We need the lower housing of a side-brush gearbox for a floor robot. The origin is the brush's axis; x points to the motor's axis, 12.5 mm away; z is height above the floor.

Inside, gears 19.7 mm across run on both axes between z 23.3 and a lid at z 34.2; a pinion on the motor's axis, 7.2 mm across, reaches down to z 23.1. A lip under the lid, 0.6 mm deep and 20.7 mm wide with round ends, centres it in the housing's mouth. The output spindle, of nylon, leaves downward: its journal tapers from 7.1 mm at z 23.4 to 6.9 mm at z 14.5, and its gear rests on the housing at z 23.3. A brush hub turns below z 14.5. On the motor's axis a fixed 2 mm pin, knurled for 3 mm, starts at z 19.5.

The base offers three bosses with tops at z 32.2, at (−15.3, 0) and (18.5, ±18.5), for 2.2 mm screws from above. Its floor lies at z 19, with a hole of 10.8 mm on the brush's axis and a 6.4 mm recess down to z 18.5 on the motor's.

Torque is 0.08 N m at most at 151 rpm, with 3 N sideways on the brush. Dust and hair are all around. One housing should serve both sides: 120,000 a year.

The housing is also the spindle's bearing, so I choose acetal, which runs against a nylon journal without a bush. The bore follows the journal's taper with 0.2 mm of play across, and it is 8 mm long to resist the brush's side load. Its tube, 10.7 mm across, passes through the base and ends 0.2 mm above the hub, which leaves hair little room. A raised ring at z 23.3 takes the gear's thrust.

The box is a rounded slot with walls of about 1.6 mm and at least 0.5 mm round the gears. The pin's seat is a blind 1.98 mm hole in a boss that reaches down into the base's recess, so it gets 3.5 mm of depth without a taller box.

Three ears at the rim, 2 mm thick, rest on the base's bosses, and the same screws can clamp the lid. The shape is symmetrical about x, so one mould serves both sides. It parts at the flange.

The part in CadQuery (millimetres):

```python
"""Brush case."""

import math
import cadquery as cq

DRAFT = 1
FINE = 0.6  # draft of ribs, bosses and deep walls
SMALL, LARGE = 2.2, 2.9  # thread-forming screws
CLEAR = {SMALL: 2.4, LARGE: 3.2}
PINION_TEETH = 12
PIN_SEAT = 1.98
HUB_Z = (4.4, 14.5)
BRUSH_MODULE, BRUSH_TEETH = 0.5, 38  # three stages, 31.8 to 1
BRUSH_GEAR_Z = 23.4
BOX_R = 12.1
BOX_Z = (21.5, 34.2)
BOX_LID = 2
JOURNAL_D = 7


def polar(r, angle, x=0, y=0):
    return x + r * math.cos(math.radians(angle)), y + r * math.sin(math.radians(angle))


BRUSH_STAGE = BRUSH_MODULE * (PINION_TEETH + BRUSH_TEETH) / 2
BOX_EARS = [(-15.3, 0), polar(19.5, 72, BRUSH_STAGE), polar(19.5, -72, BRUSH_STAGE)]


def downward(x, z):
    """A workplane at height z that extrudes down."""
    return cq.Workplane(cq.Plane(origin=(x, 0, z), xDir=(1, 0, 0), normal=(0, 0, -1)))


def box_plan(grow):
    return (
        cq.Sketch()
        .rect(BRUSH_STAGE + 2 * (BOX_R + grow), 2 * (BOX_R + grow))
        .vertices()
        .fillet(BOX_R + grow - 0.1)
    )


def box_flange(z0, z1):
    """The three screw ears of a brush gearbox."""
    flange = (
        cq.Workplane("XY", origin=(BRUSH_STAGE / 2, 0, z0))
        .placeSketch(box_plan(0.1))
        .extrude(z1 - z0)
    )
    for x, y in BOX_EARS:
        root = (0, 0) if x < 0 else (BRUSH_STAGE, 0)
        ear = (
            cq.Workplane("XY", origin=((x + root[0]) / 2, (y + root[1]) / 2, z0))
            .slot2D(math.dist((x, y), root) + 6, 6, math.degrees(math.atan2(y - root[1], x - root[0])))
            .extrude(z1 - z0)
        )
        flange = flange.union(ear)
    return flange


low, top = BOX_Z

case = (
    downward(BRUSH_STAGE / 2, top - BOX_LID)
    .placeSketch(box_plan(0))
    .extrude(top - BOX_LID - low, taper=DRAFT)
    .union(box_flange(top - BOX_LID, top))
)

journal = (
    downward(0, low + 0.5)
    .circle((JOURNAL_D + 3.7) / 2)
    .extrude(low + 0.5 - (HUB_Z[1] + 0.2), taper=FINE)
)
pin_boss = downward(BRUSH_STAGE, low + 0.5).circle(5.4 / 2).extrude(3.2)
case = case.union(journal).union(pin_boss)

cavity = (
    downward(BRUSH_STAGE / 2, top + 0.01)
    .placeSketch(box_plan(-1.6))
    .extrude(top + 0.01 - (low + 1.5), taper=FINE)
)
case = case.cut(cavity)

# thrust face
thrust = (
    cq.Workplane("XY", origin=(0, 0, low + 1))
    .circle((JOURNAL_D + 3) / 2)
    .extrude(BRUSH_GEAR_Z - 0.1 - (low + 1))
)
bore = (
    cq.Workplane("XZ")
    .polyline([
        (0, 10),
        (JOURNAL_D / 2 + 0.01, 10),
        (JOURNAL_D / 2 + 0.15, BRUSH_GEAR_Z - 0.4),
        (JOURNAL_D / 2 + 0.55, BRUSH_GEAR_Z),
        (0, BRUSH_GEAR_Z),
    ])
    .close()
    .revolve(360, (0, 0, 0), (0, 1, 0))
)
case = case.union(thrust).cut(bore)

pin_hole = (
    cq.Workplane("XY", origin=(BRUSH_STAGE, 0, low - 2))
    .circle(PIN_SEAT / 2)
    .extrude(top - (low - 2))
)
screw_holes = (
    cq.Workplane("XY", origin=(0, 0, low))
    .pushPoints(BOX_EARS)
    .circle(CLEAR[SMALL] / 2)
    .extrude(top + 1 - low)
)
case = case.cut(pin_hole).cut(screw_holes)

result = case
```
